The lower half of a desktop air unit's housing carries all its works, about 2.4 kg; 20 a year.

Datum: x from the middle, y from the front wall's outside, z from the underside.
- Chassis plate, 256 × 206 mm, underside at z = 12, on M4 screws at x = -120, 48, 120 and y = 29, 221.
- Lid: joint at z = 103, outline there 297 × 250 mm, wall 3. M4 screws come from below into its inserts at x = ±120, y = 13 and 237.
- Four rubber feet on M3 screws.
- Left wall: hose of 20.2 mm at y = 125, z = 25, slanting 57° off square, toward the rear as it goes in; lead grommet for a 12 mm hole at y = 212, z = 16.
- Rear wall: M20 gland at x = 84, z = 80; 12 mm fuse holder at x = -92 and rocker switch at x = -62, both z = 42. The switch asks for 19.4 × 13 mm in a 2 mm panel.
- Cooling air from below for pumps near x = 96.

So many bosses, posts and odd-angled holes would take a dozen brackets in sheet metal, and 20 a year don't pay for a mould. I print it in PA12 powder with 3 mm walls and paint it.

The sides bulge to 304 mm over a flat floor about 275 wide. Six bosses of 11 mm lift the chassis 9 mm off the floor and take heat-set M4 inserts; four short ones take the feet's M3 inserts.

A lip 2 mm thick and 5 high locates the lid with 0.5 mm of play, and the rim below it is thickened to carry it. The lid's screws go up inside four hollow posts, 14 mm across with a 10 mm well, tied to the end walls. Under each head 2.5 mm of nylon remains, with a slot of 5.6 × 4.5 mm, since two large prints shrink unlike.

The wall is thinned to 2 mm round the switch. Twelve slots of 36 × 3 mm in the floor let air in near the pumps.

The part in build123d (millimetres):

```python
"""Tub. Here z = 0 is the desk under the feet, 8 mm below the underside from which the brief counts."""

import functools
import math
from build123d import *

UP = (Align.CENTER, Align.CENTER, Align.MIN)
DOWN = (Align.CENTER, Align.CENTER, Align.MAX)


def placed(x, y, z, yaw=0, pitch=0, roll=0):
    return Pos(x, y, z) * Rot(0, 0, yaw) * Rot(0, pitch, 0) * Rot(roll, 0, 0)


FOOT_H = 8
UNIT_W, UNIT_D, UNIT_H, WALL, EDGE_R = 304, 250, 198, 3, 2
SIDE_R, SHOULDER_R, CROWN_R = 168, 80, 240
WAIST_Z, SEAM_Z = FOOT_H + 68, FOOT_H + 103
LIP_T, LIP_H, LIP_PLAY, LEAD_IN = 2, 5, 0.5, 0.4
POSTS = [(x, y) for x in (-120, 120) for y in (13, UNIT_D - 13)]
POST_D, POST_SLOT, WELL_D, WELL_FLOOR, BOSS_D = 14, 5.6, 10, 2.5, 11
FEET = [(x, y) for x in (-100, 100) for y in (35, UNIT_D - 35)]
VENT_W = 3
VENT_L = 36
VENT_PITCH = 9
VENTS = 12
M4_CLEAR = 4.5
INSERT_M3, INSERT_M4 = (4, 4), (5, 6)  # the hole that each asks, and its length; the knurl, 0.6 larger, melts in and is left off
PLATE_T = 2
PLATE_Z = FOOT_H + 12
DECK = PLATE_Z + PLATE_T
PLATE_SCREWS = [(x, y) for x in (-120, 48, 120) for y in (29, UNIT_D - 29)]
MIDDLE = UNIT_D / 2
PUMP_X = 96
CLIP_T = 0.8
CLIP_LINER = 1.5
HOSE_CLIP = (18, 17, 293)
HOSE_ENTRY = placed(-158, 107, DECK + CLIP_T + CLIP_LINER + HOSE_CLIP[0] / 2, 57)  # on the hose's axis, outside the left wall; X points into the unit
HOSE_HOLE = 21
HOSE_CLIP_AT = 64
LEAD_Y, GROMMET_Z, GROMMET_HOLE = 212, DECK + 2, 12


def on_left_wall(y, z):
    """A frame on the outside of the left wall, with Z pointing out."""
    lean = math.asin((WAIST_Z - z) / SIDE_R)
    return Pos(SIDE_R - UNIT_W / 2 - SIDE_R * math.cos(lean), y, z) * Rot(0, -90 - math.degrees(lean), 0)


def on_rear_wall(x, z):
    return Pos(x, UNIT_D, z) * Rot(-90, 0, 0)


GROMMET = on_left_wall(LEAD_Y, GROMMET_Z)
STOP_GLAND, SWITCH, FUSE = on_rear_wall(84, 88), on_rear_wall(-62, 50), on_rear_wall(-92, 50)
GLAND_HOLE = 20.4
FUSE_HOLE = 12.5
SWITCH_CUT, SWITCH_PANEL = (19.4, 13), 2  # 0.2 longer than its 19.2 x 13, as the switch asks in a panel over 1.5


def loaf(inset):
    """The unit's section, so far inside its skin: five arcs over a flat base."""
    side, crown = Vector(UNIT_W / 2 - SIDE_R, WAIST_Z), Vector(0, FOOT_H + UNIT_H - CROWN_R)
    a, b, span = SIDE_R - SHOULDER_R, CROWN_R - SHOULDER_R, crown - side
    along = (a * a - b * b + span.length**2) / (2 * span.length)
    shoulder = side + span.normalized() * along + Vector(-span.Y, span.X).normalized() * math.sqrt(a * a - along * along)
    base = Vector(side.X + math.sqrt((SIDE_R - inset) ** 2 - (WAIST_Z - FOOT_H - inset) ** 2), FOOT_H + inset)
    low, high = side + (shoulder - side).normalized() * (SIDE_R - inset), crown + (shoulder - crown).normalized() * (CROWN_R - inset)
    left = lambda p: (-p.X, p.Y)
    with BuildSketch() as section:
        with BuildLine():
            Line(left(base), base)
            RadiusArc(base, low, inset - SIDE_R)
            RadiusArc(low, high, inset - SHOULDER_R)
            RadiusArc(high, left(high), inset - CROWN_R)
            RadiusArc(left(high), left(low), inset - SHOULDER_R)
            RadiusArc(left(low), left(base), inset - SIDE_R)
        make_face()
    return Plane.XZ.offset(-inset) * section.sketch


@functools.cache
def housing_form(inset):
    with BuildPart() as form:
        extrude(loaf(inset), amount=UNIT_D - 2 * inset, dir=(0, 1, 0))
        if not inset:
            fillet(form.faces().filter_by(Plane.XZ).edges(), EDGE_R)
    return form.part


def layer(z0, z1):
    return Solid.make_box(2 * UNIT_W, 2 * UNIT_D, z1 - z0, Plane((-UNIT_W, -UNIT_D / 2, z0)))


def insert_hole(size):
    r, deep = size[0] / 2, size[1] + 1.5
    return turned((0, -deep), (r, -deep), (r, -LEAD_IN), (r + LEAD_IN, 0), (0, 0))


def turned(*profile):
    """A round part from its half section, as (radius, z)."""
    with BuildPart() as part:
        with BuildSketch(Plane.XZ):
            Polygon(*profile, align=None)
        revolve(axis=Axis.Z)
    return part.part


# Sintered nylon
floor, lip, plate_hole, foot_hole = FOOT_H + WALL, WALL + LIP_PLAY, insert_hole(INSERT_M4), insert_hole(INSERT_M3)
with BuildPart() as tub:
    add(housing_form(0) & layer(0, SEAM_Z))
    add(housing_form(WALL) & layer(0, SEAM_Z - LIP_H), mode=Mode.SUBTRACT)
    add(housing_form(lip) & layer(SEAM_Z, SEAM_Z + LIP_H))  # the lip that locates the lid
    add(housing_form(lip + LIP_T) & layer(SEAM_Z - LIP_H, SEAM_Z + LIP_H), mode=Mode.SUBTRACT)
    chamfer(tub.faces().filter_by(Plane.XY).sort_by(Axis.Z)[-1].outer_wire().edges(), 2 * LEAD_IN)
    with BuildSketch(Plane.XY.offset(floor)):  # posts for the lid's screws, tied to the end walls
        for x, y in POSTS:
            with Locations((x, y)):
                Circle(POST_D / 2)
            with Locations((x, y + math.copysign(POST_D / 2 + 1, y - MIDDLE))):
                Rectangle(WALL, POST_D / 2)
    extrude(amount=SEAM_Z - floor)
    with Locations(*[(x, y, FOOT_H) for x, y in POSTS]):
        Cylinder(WELL_D / 2, SEAM_Z - WELL_FLOOR - FOOT_H, align=UP, mode=Mode.SUBTRACT)
    with BuildSketch(Plane.XY.offset(SEAM_Z)):  # slots toward the middle take up unlike shrinkage; the lid's inserts bear on their sides
        for x, y in POSTS:
            with Locations((x, y)):
                SlotOverall(POST_SLOT, M4_CLEAR, rotation=math.degrees(math.atan2(y - MIDDLE, x)))
    extrude(amount=-WELL_FLOOR, mode=Mode.SUBTRACT)
    with Locations(*[(x, y, PLATE_Z) for x, y in PLATE_SCREWS]):
        Cylinder(BOSS_D / 2, PLATE_Z - floor, align=DOWN)
        add(plate_hole, mode=Mode.SUBTRACT)
    with Locations(*[(x, y, FOOT_H) for x, y in FEET]):
        Cylinder(BOSS_D / 2, INSERT_M3[1] + 3, align=UP)
        add(foot_hole, rotation=(180, 0, 0), mode=Mode.SUBTRACT)
    with BuildSketch(Plane.XY.offset(FOOT_H)):  # cooling air comes in through the floor
        with Locations((PUMP_X - VENT_L / 2, MIDDLE)):
            with GridLocations(0, VENT_PITCH, 1, VENTS):
                SlotOverall(VENT_L, VENT_W)
    extrude(amount=WALL, mode=Mode.SUBTRACT)
    with Locations(HOSE_ENTRY * Rot(0, 90, 0)):
        Cylinder(HOSE_HOLE / 2, 2 * HOSE_CLIP_AT, mode=Mode.SUBTRACT)
    for place, d in ((GROMMET, GROMMET_HOLE), (STOP_GLAND, GLAND_HOLE), (FUSE, FUSE_HOLE)):
        with Locations(place):
            Cylinder(d / 2, 2 * WALL + 1, mode=Mode.SUBTRACT)
    with Locations(SWITCH):
        Box(*SWITCH_CUT, 2 * WALL, mode=Mode.SUBTRACT)
    with Locations(SWITCH * Pos(0, 0, -SWITCH_PANEL)):
        Box(SWITCH_CUT[0] + 6, SWITCH_CUT[1] + 6, WALL, align=DOWN, mode=Mode.SUBTRACT)

result = tub.part
```
